Lines and weed sweep aft along an underwater vehicle's hull and could catch on the front edge of a sonar bracket, which is flat, 50 mm wide and stands 1.5 mm proud of the hull in the middle and 4.3 mm at its sides; this small piece shields that edge. The hull's radius is 114.5 mm. Measured forward from the bracket's edge, two radial M3 threads, 4.4 mm deep, lie at 25 mm, 9° to each side of the bracket's centre line; the hull section ends at 32 mm, and a flush screw head, 11 mm across, at 24 mm and 21° to one side must stay free. Each vehicle has two such brackets, so 24 covers are needed a year.

The cover is a thin curved patch that only deflects lines. I print it in PA12 powder, which gives the hull's curve directly and will not corrode under its screws.

It is 2.5 mm thick, 1 mm higher than the bracket's edge in the middle, so a line sliding aft there leaves the cover above that edge. Near the sides a plain curved patch 48 mm wide fails to shield the flat edge: from 15 mm off the middle this stands above the patch, by up to 1.5 mm, and its outermost 1 mm lies bare, up to 4.3 mm proud of the hull. So the cover is 52 mm wide with square aft corners, and behind the screw heads its top rises in a flat ramp to a straight aft edge, 0.5 mm above the curved top's middle and so 1.5 mm above the bracket's edge over the whole width. The front edge has a chamfer to lift the line on. One of 1 mm leaves a blunt face 1.5 mm high under it, as high as the bracket's edge in the middle, which can catch a line itself. I make the chamfer 2 mm high and 3 mm long; that leaves a face of 0.5 mm and stays clear of the screw heads.

Length is 30 mm, starting 1 mm ahead of the bracket and ending 1 mm short of the hull's end, so it never bridges the joint. Width is 52 mm, 1 mm more than the bracket on each side; it reaches about 13° to each side, which keeps it clear of the screw head at 21°. Only the front two corners are rounded, by 3 mm. Two 3.4 mm holes take M3 x 6 screws, which reach 3.5 mm into the threads without bottoming.

The part in FreeCAD (millimetres):

```python
"""Toe cover. x runs forward, with the bracket's edge at x = 1676; z points from the hull's axis out through the bracket's centre line."""

import FreeCAD as App
import Part
from FreeCAD import Vector

HULL_R = 114.5
TOE_X, TOE_HALF, TOE_T, TOE_SCREW_X, TOE_SCREW_CLOCK = (1677, 1707), 26, 2.5, 1701, 9
TOE_CHAMFER = (3, 2)  # length and height: it lifts lines onto the cover
TOE_EDGE, TOE_RAMP = 117.5, (1697, 113.5)  # z of the straight aft edge; x and z where its ramp ends, sunk in the curved top behind the screw heads
CLEARANCE = {3: 3.4}
SIDES = (-1, 1)


def turn_x(*points):
    """Turns a half section of (x, radius) corners about the hull's axis."""
    corners = [Vector(x, r, 0) for x, r in points]
    face = Part.Face(Part.makePolygon(corners + corners[:1]))
    return face.revolve(Vector(0, 0, 0), Vector(1, 0, 0), 360)


x0, x1 = TOE_X
top = HULL_R + TOE_T
length, height = TOE_CHAMFER
cover = turn_x((x0, 0), (x0, top), (x1 - length, top), (x1, top - height), (x1, 0))

# the ramp, which carries lines over the bracket's flat edge
y = -TOE_HALF - 1
ramp = Part.Face(Part.makePolygon([
    Vector(x0, y, HULL_R - 5),
    Vector(TOE_RAMP[0], y, HULL_R - 5),
    Vector(TOE_RAMP[0], y, TOE_RAMP[1]),
    Vector(x0, y, TOE_EDGE),
    Vector(x0, y, HULL_R - 5),
])).extrude(Vector(0, 2 * (TOE_HALF + 1), 0))
cover = cover.fuse(ramp).removeSplitter()

hull = turn_x((x0 - 1, 0), (x1 + 1, 0), (x1 + 1, HULL_R), (x0 - 1, HULL_R))
cover = cover.cut(hull)

outline = Part.makeBox(x1 - x0 + 0.2, 2 * TOE_HALF, 2 * HULL_R, Vector(x0 - 0.1, -TOE_HALF, 0))
front = [e for e in outline.Edges if e.CenterOfMass.x > x1 and e.BoundBox.ZLength > HULL_R]
outline = outline.makeFillet(3, front)
cover = cover.common(outline)

screw = Part.makeCylinder(CLEARANCE[3] / 2, 4 + 0.6, Vector(TOE_SCREW_X, 0, top - 4))
holes = [screw.rotated(Vector(0, 0, 0), Vector(1, 0, 0), side * TOE_SCREW_CLOCK) for side in SIDES]

result = cover.cut(holes).removeSplitter()
Part.show(result)
```
